- Control surface on a drone's left outer wing.
- Datum: hinge line at the wing's joint face; x outboard, y aft, z up.
- It runs from x 14 to 397. A moulded horn caps its root, with a pocket that is open from x 7.5 to 14, about 1 mm inside the aileron's surface and back to y 50.
- Wing: 18.9 thick at the hinge inboard, 13.9 outboard. Middle of the trailing edge at y 67, z −9.4 inboard and y 44, z −6.5 outboard. The wing's cove leaves 0.8 mm.
- Hinges at x 132, 251 and 371: knuckles 4.6 wide and 4.6 in diameter, 3 mm shanks reaching 17 aft, fitted from above.
- Travel: 22° up, 28° down.
- A 381 mm lift rotor turns close by: centre at x −83, y 232, z 20, its disc rising 2° outboard. Keep 10 mm clear at full travel.
- Hinge moment about 0.07 N·m in cruise.
- 400 a year; light and weatherproof.

A round nose about the hinge line keeps the gap to the wing constant through the travel, and two flat faces run from it to a 3 mm trailing edge that foam beads can fill. The surface is so thin that I leave it solid: at 0.15 g/cm³ it weighs about 37 g. It is moulded in bead foam, parted along its chord.

The rotor settles the inner rear corner. Left square, it would pass about 7 mm from the blade tips with the aileron fully up. I cut it back to y 52 at the root and let it run out to full chord by x 30, which keeps more than 10 mm.

A tenon reaches into the horn's pocket and gives the glue area to pass on the servo's torque. Slots 6 mm wide clear the hinge knuckles. The 3.1 mm grooves for the shanks are open at the top, so the mould forms them and no drilling is needed.

CAD program (FreeCAD, mm):

```python
"""Left aileron."""

import math
import FreeCAD as App
import Part
from FreeCAD import Vector

SPAN = 2180
WING_Y, WING_Z, CHORD, TIP_CHORD = 348, 210, 258, 220
INCIDENCE, THICKNESS, CAMBER, TIP_RISE = 2.9, 0.12, 0.03, 0.0043
EDGE = 3  # trailing edges are blunt, so that the beads fill them
OUTER_X = 429
AILERON_END = 826
HINGE_Y, HINGE_Z, AILERON_HINGES, AILERON_TENON = 539, 206.3, (132, 251, 371), 42
AILERON_CORNER = (52, 30)  # chord at the horn and span of a corner that is cut back, so that the raised aileron stays 10 from the rear rotor
BAND = 1.1
DRAFT = math.tan(math.radians(1))
HORN_W = 14
HORN_WEB = 2.7
PIN_D, PIN_FRONT, PIN_REAR = 3, 20, 17  # hinge shanks


def block(x0, x1, y0, y1, z0, z1):
    return Part.makeBox(x1 - x0, y1 - y0, z1 - z0, Vector(x0, y0, z0))


def slab(corners, z0, z1):
    points = [Vector(x, y, z0) for x, y in corners]
    return Part.Face(Part.makePolygon(points + points[:1])).extrude(Vector(0, 0, z1 - z0))


def half_thickness(u, thick, edge=EDGE):
    """Of a NACA four-digit section with a blunt trailing edge, at the share u of its chord."""
    return 5 * thick * (0.2969 * u ** 0.5 - 0.126 * u - 0.3516 * u ** 2 + 0.2843 * u ** 3 - 0.1036 * u ** 4) + edge / 2 * u


def chord_at(x):
    return CHORD - max(x - OUTER_X, 0) * (CHORD - TIP_CHORD) / (SPAN / 2 - OUTER_X)


def mean_line(y, x=0):
    u = min(max((y - WING_Y) / chord_at(x), 0), 1)
    return WING_Z - (y - WING_Y) * math.tan(math.radians(INCIDENCE)) + 4 * CAMBER * chord_at(x) * u * (1 - u) + TIP_RISE * max(x - OUTER_X, 0)


def wing_half(y, x=0):
    return half_thickness((y - WING_Y) / chord_at(x), THICKNESS * chord_at(x))


def flap_section(x, r, chord, drop, inset=0, end=1):
    """A control surface across its hinge: a round nose of radius r and two flat faces that meet at its trailing edge."""
    half, r = r + (EDGE / 2 - r) * end - inset, r - inset
    ends = [Vector(x, chord * end - inset, drop * end + way * half) for way in (1, -1)]
    angles = [math.atan2(p.z, p.y) + way * math.acos(r / math.hypot(p.y, p.z)) for p, way in zip(ends, (1, -1))]
    top, bottom = [Vector(x, r * math.cos(a), r * math.sin(a)) for a in angles]
    return Part.Wire([Part.Arc(top, Vector(x, -r, 0), bottom).toShape(),
                      Part.LineSegment(bottom, ends[1]).toShape(),
                      Part.LineSegment(ends[1], ends[0]).toShape(),
                      Part.LineSegment(ends[0], top).toShape()])


def aileron_section(x, inset=0, end=1):
    tail = WING_Y + chord_at(OUTER_X + x)
    return flap_section(x, wing_half(HINGE_Y, OUTER_X + x), tail - HINGE_Y, mean_line(tail, OUTER_X + x) - HINGE_Z, inset, end)


def hinge_grooves(places):
    """Open grooves in which the hinges' shanks are glued."""
    r = PIN_D / 2 + 0.05
    return [block(x - r, x + r, -PIN_FRONT - 0.2, PIN_REAR + 0.2, -r, 20) for x in places]


def horn_inside(section, end):
    depth = HORN_W + 1
    outer = section(HORN_W, BAND, end).translated(Vector(HORN_WEB - HORN_W, 0, 0))
    inner = section(HORN_W, BAND - DRAFT * (depth - HORN_WEB) * 0.7, end).translated(Vector(depth - HORN_W, 0, 0))
    return Part.makeLoft([outer, inner], True, True)


def make_flap(section, length, end, tenon, hinges):
    """An aileron or ruddervator, with a tenon for its horn and a slot for each hinge's knuckle."""
    flap = Part.makeLoft([section(HORN_W), section(length)], True, True)
    flap = flap.fuse(horn_inside(section, end).common(block(7.5, 20, -20, tenon, -20, 20)))
    for slot in [block(x - 3, x + 3, -15, 3.2, -15, 15) for x in hinges]:
        flap = flap.cut(slot)
    for groove in hinge_grooves(hinges):
        flap = flap.cut(groove)
    return flap


def make_left_aileron():
    chord, span = AILERON_CORNER
    aileron = make_flap(aileron_section, AILERON_END - OUTER_X, 0.77, AILERON_TENON, AILERON_HINGES)
    tail = WING_Y + CHORD - HINGE_Y
    return aileron.cut(slab([(0, chord), (HORN_W + 1, chord), (span, tail), (0, tail)], -20, 20))


result = make_left_aileron()
Part.show(result)
```
